960 a year: a small bracket that hangs a 10 mm cargo rail under a drone, or a battery tray under that rail. The same part should do both jobs, so only the screws around it differ.

The rail sits in a bought rubber grommet whose groove fits a 14 mm hole in a wall 6 mm thick. The rail's axis lies 13.5 mm from the flat face that the bracket is fixed to. That face belongs to a plate or tray with two M3 clearance holes, 12 mm apart, in a line square to the rail; screws can be reached only from the far side of it. The grommet's lip is 15.8 across. For a loaded landing at 1 m/s, allow a pull of 600 N away from the face. The grommet is pushed in by hand.

Since screws come only through the neighbour, the threads have to be in this part. I mill it from 6061: a ring round the grommet that runs up into a flat-topped block.

The grommet fixes the 14 mm hole and the 6 mm thickness. Outside it is 19 mm wide, which covers the grommet's lip and leaves 2.5 mm of wall on each side. Together those walls carry 600 / (2 x 2.5 x 6) = 20 MPa of straight pull. Bending under the rail counts for more. Taken as a straight beam of 16.5 mm, built in at both walls and pressed at its middle, the far side of the ring sees 600 x 16.5 / 8 = 1,240 N mm. Its section modulus is 6 x 2.5² / 6 = 6.25 mm³, so that is 198 MPa. 6061 in the T6 temper yields at 240 MPa or more, so the ring holds, with about a fifth in hand. Its curve and the rubber, which spreads the load, ease it further.

The M3 threads stand right above the hole, and that limits their depth. I thread 6.3 mm and drill only 1 mm further, which ends just short of the bore. Both mouths of the bore have 0.5 mm chamfers, so the rubber goes in without being cut. The part is the same either way round.

The model, in FreeCAD:

```python
"""Rail hanger. The origin is on the rail's axis, midway through the thickness; the flat face that is fixed to the plate or tray is at z = 13.5."""

import FreeCAD as App
import Part
from FreeCAD import Vector

PITCH = {2.5: 0.45, 3: 0.5, 5: 0.8}
LEAD_IN = 0.5  # chamfer at the mouth of a bore
RAIL_DROP = 13.5
HANGER_W = 19
HANGER_T = 6
HANGER_BORE = 14
HANGER_SCREW_X = 6
HANGER_THREAD = 6.3


def tap_drill_depth(d, thread):
    return thread + 2 * PITCH[d]


def blind_thread(d, thread):
    """What a blind tapped hole takes away, from z = 0 down."""
    r, deep = (d - PITCH[d]) / 2, tap_drill_depth(d, thread)
    tip = 0.6 * r
    hole = Part.makeCylinder(d / 2, thread, Vector(0, 0, -thread))
    drill = Part.makeCylinder(r, deep - thread, Vector(0, 0, -deep))
    point = Part.makeCone(0, r, tip, Vector(0, 0, -deep - tip))
    return hole.multiFuse([drill, point])


half_w, y = HANGER_W / 2, -HANGER_T / 2
top_left, left = Vector(-half_w, y, RAIL_DROP), Vector(-half_w, y, 0)
top_right, right = Vector(half_w, y, RAIL_DROP), Vector(half_w, y, 0)
outline = Part.Wire([
    Part.LineSegment(top_left, left).toShape(),
    Part.Arc(left, Vector(0, y, -half_w), right).toShape(),
    Part.LineSegment(right, top_right).toShape(),
    Part.LineSegment(top_right, top_left).toShape(),
])
hanger = Part.Face(outline).extrude(Vector(0, HANGER_T, 0))
hanger = hanger.cut(Part.makeCylinder(HANGER_BORE / 2, HANGER_T + 2, Vector(0, y - 1, 0), Vector(0, 1, 0)))

mouths = [
    e for e in hanger.Edges
    if isinstance(e.Curve, Part.Circle) and abs(e.Curve.Radius - HANGER_BORE / 2) < 1e-6
]
hanger = hanger.makeChamfer(LEAD_IN, mouths)

for x in (HANGER_SCREW_X, -HANGER_SCREW_X):
    hanger = hanger.cut(blind_thread(3, HANGER_THREAD).translated(Vector(x, 0, RAIL_DROP)))

result = hanger
Part.show(result)
```
